Design the last gear of a toy's track drive, which also carries the sprocket's shaft; 120,000 a year. Distances count outward from the gearbox's centre plane. A 10-tooth pinion of module 0.6, shifted by +0.35, drives it 2.6:1 at a centre distance of 10.8 mm, with teeth from 8.0 to 13.4 mm. The pinion's own larger wheel follows from 13.4 to 15.4 mm and leaves only 3.47 mm of radius free round this axis. One greased bearing, 4.2 mm in bore, ends at 5.8 mm and is shared with the opposite track's gear, which stays beyond the centre plane. The other, 6.2 mm, runs from 16.6 to 23.4 mm. A knurled steel shaft is pressed in from outside: its 3 mm tip ends at 12 mm, and its shoulder must stop at 23.4 mm. The stalled motor gives 0.11 N m.

Gear, journals and shaft socket share one axis, so I mould them as one acetal piece and no fit between them can slip. The ratio asks for 26 teeth, shifted by -0.35 to keep the centre distance. The face is 4.6 mm wide. At stall the teeth carry 110 / 7.8 = 14 N. A tooth is 0.84 mm thick at its root and at worst takes all of this near its tip, 1.25 mm further out: 6 x 14 x 1.25 / (4.6 x 0.84²) = 32 MPa, about half of acetal's yield stress.

The inner journal is 4 mm and the outer 6 mm. Shoulders at 6.0 and 16.4 mm leave 0.2 mm to each bearing. Between the teeth and the outer journal the hub is 6.7 mm across, which just passes under the neighbouring wheel.

The bore grips the knurled tip at 2.95 mm, over 7 mm of its length, behind the tip's 0.5 mm chamfer. Outside that it opens to 3.1 mm, so the shaft finds its way before it presses. A smaller core continues inward and keeps the wall from growing thick. Recesses 1.2 mm deep in both faces do the same for the wheel.

The part in CadQuery (millimetres):

```python
"""Output gear."""

import math
import cadquery as cq

DRAFT = 1
RIB_DRAFT = 0.6
GRIP = 0.05
LEAD_IN, FUNNEL = 0.3, 0.5  # chamfers: in general, and where a fit is found blind
TRACK_W, TRACK_WIDTH = 40, 20
AXLE_TIP_D = 3
AXLE_KNURL = 7
SHAFT_L = 38
PRESSURE = 20
SHIFT = 0.35
BACKLASH = 0.12
GEAR_FACE = 2
OUTPUT_TEETH = 26
OUTPUT_MODULE = 0.6
FIRST_GEAR_W = 18.4
GEAR_STEP = 2.5
OUTPUT_W = (8.3, 12.9)
OUTPUT_RIM_R = 5.4
JOURNAL_D = 6
INNER_JOURNAL = (4, 0.4, 6)
DRIVE_W = (21.9, 23.4)


def polar(at, radius, angle):
    return at[0] + radius * math.cos(math.radians(angle)), at[1] + radius * math.sin(math.radians(angle))


def turned(*points):
    """A solid of revolution about Z from (radius, height) points."""
    return cq.Workplane("XZ").polyline(points).close().revolve(360, (0, 0), (0, 1))


DRIVE_LEVELS = [FIRST_GEAR_W - k * GEAR_STEP for k in range(3)]
OUTPUT_SHOULDER_W = DRIVE_LEVELS[2] + GEAR_FACE + 1
SHAFT_HEAD_W = TRACK_W + TRACK_WIDTH / 2


def gear(plane, teeth, module, shift=0.0):
    """An outline of involute teeth on the workplane, one of them on +x."""
    pressure, pitch = math.radians(PRESSURE), teeth * module / 2
    base, root, tip = pitch * math.cos(pressure), pitch - module * (1.25 - shift), pitch + module * (shift + 1)
    middle = (base + tip) / 2

    def flank(radius, tooth, hand):
        roll = math.acos(min(base / radius, 1))
        half = (math.pi / 2 + 2 * shift * math.tan(pressure) - BACKLASH / 2 / module) / teeth + math.tan(pressure) - pressure - math.tan(roll) + roll
        return polar((0, 0), radius, tooth * 360 / teeth + hand * math.degrees(half))

    outline = plane.moveTo(*flank(root, 0, -1))
    for tooth in range(teeth):
        if tooth:
            outline = outline.lineTo(*flank(root, tooth, -1))
        outline = (
            outline.lineTo(*flank(base, tooth, -1))
            .threePointArc(flank(middle, tooth, -1), flank(tip, tooth, -1))
            .lineTo(*flank(tip, tooth, 1))
            .threePointArc(flank(middle, tooth, 1), flank(base, tooth, 1))
            .lineTo(*flank(root, tooth, 1))
        )
    return outline.close()


journal, tip, shoulder = INNER_JOURNAL
slope = math.tan(math.radians(RIB_DRAFT))
collar_r = (JOURNAL_D + 0.7) / 2

hub = (
    turned(
        (0, tip),
        (journal / 2 - (shoulder - tip) * slope, tip),
        (journal / 2, shoulder),
        (JOURNAL_D / 2, shoulder),
        (JOURNAL_D / 2, OUTPUT_W[1]),
        (collar_r, OUTPUT_W[1]),
        (collar_r - (OUTPUT_SHOULDER_W - OUTPUT_W[1]) * slope, OUTPUT_SHOULDER_W),
        (JOURNAL_D / 2, OUTPUT_SHOULDER_W),
        (JOURNAL_D / 2 - (DRIVE_W[1] - OUTPUT_SHOULDER_W) * slope, DRIVE_W[1]),
        (0, DRIVE_W[1]),
    )
    .faces(">Z").edges().chamfer(FUNNEL)
    .faces("<Z").edges().chamfer(LEAD_IN)
)

wheel = (
    gear(cq.Workplane("XY", origin=(0, 0, OUTPUT_W[0])), OUTPUT_TEETH, OUTPUT_MODULE, -SHIFT)
    .extrude(OUTPUT_W[1] - OUTPUT_W[0])
    .union(hub)
)

for face, depth in zip(OUTPUT_W, (1.2, -1.2)):
    inner_r, inset = (JOURNAL_D + 0.8) / 2, abs(depth) * math.tan(math.radians(DRAFT))
    wheel = wheel.cut(
        turned(
            (inner_r, face),
            (OUTPUT_RIM_R, face),
            (OUTPUT_RIM_R - inset, face + depth),
            (inner_r + inset, face + depth),
        )
    )

seat = SHAFT_HEAD_W - SHAFT_L - 0.5
grip_end = seat + AXLE_KNURL + 1
grip_r, bore_r = (AXLE_TIP_D - GRIP) / 2, (AXLE_TIP_D + 0.1) / 2
bore = turned(
    (0, tip + 2),
    (0.9, tip + 2),
    (0.9 + (seat - tip - 2) * slope, seat),
    (grip_r, seat),
    (grip_r, grip_end),
    (bore_r, grip_end),
    (bore_r + (DRIVE_W[1] - grip_end) * slope, DRIVE_W[1]),
    (0, DRIVE_W[1]),
)
mouth_r = bore_r + LEAD_IN
lead_in = turned((0, DRIVE_W[1] - mouth_r), (mouth_r, DRIVE_W[1]), (0, DRIVE_W[1]))

result = wheel.cut(bore).cut(lead_in)
```
